The robot's head turns on a small servo, and the servo needs a floor at the top of the torso frame. That floor is this part.

Origin: the neck's axis, at the height of the servo's underside.

The servo is 52 mm across and has four M3 threads, 8 mm deep, on a 40 mm circle at 45° to the axes. Its 8 mm hollow shaft takes the head's leads from below, and its own 3 mm lead enters 7.5 mm to one side. The frame is two upright plates with inner faces 48 mm ahead of the axis and 48 behind. Each has 4.5 mm holes 38 mm to the left and right, 5 mm below the origin.

The servo twists with up to 11 N m, and the head weighs about 1.2 kg. Fitters reach the underside before the frame is closed. Quantity: 150 a year.

The loads are small, so the screws set the thickness. The plate is held through its edges by M4 screws, and 10 mm leaves 3 mm of metal on each side of the thread. It also acts as a spacer that keeps the frame's plates 96 mm apart at the top. I mill it from 6061-T6 plate, 100 × 96 mm, from both sides; a bent sheet would hold that distance less well.

The four servo screws come from below, with their heads sunk 3.2 mm. That leaves 6.8 mm under the heads, so an M3 × 12 screw reaches 5.2 mm into the servo's 8 mm thread.

In the middle is a 20 mm hole. The hollow shaft alone would need only 8, but the servo's own lead reaches out to 9 mm from the axis and has to come through too. The front and rear edges each have two M4 threads, 12 mm deep.

The model, in CadQuery:

```python
"""Neck plate. The torso frame's top, under the neck's servo.

Heights count from the hip's axis, so the brief's origin, at the servo's underside, lies at z = 454 here."""

import cadquery as cq

M3_CLEARANCE, M3_HEAD = 3.4, 6
SINK = 0.2  # a sunk head lies this far under the face
SPINE_Y = 48
NECK_PLATE = (100, 444, 454)
SERVO_PCD = 40
SPINE_BOLTS = [(x, 0) for x in (-38, 38)]

w, z0, z1 = NECK_PLATE
plate = (
    cq.Workplane("XY", origin=(0, 0, z0))
    .rect(w, 2 * SPINE_Y)
    .circle(20 / 2)
    .extrude(z1 - z0)
    .faces("<Z").workplane(origin=(0, 0, z0))
    .polarArray(SERVO_PCD / 2, 45, 360, 4)
    .cboreHole(M3_CLEARANCE, M3_HEAD, 3 + SINK)
)
for end in ("<Y", ">Y"):
    plate = (
        plate.faces(end).workplane(origin=(0, 0, (z0 + z1) / 2))
        .pushPoints(SPINE_BOLTS)
        .hole(4, 12)
    )

result = plate
```
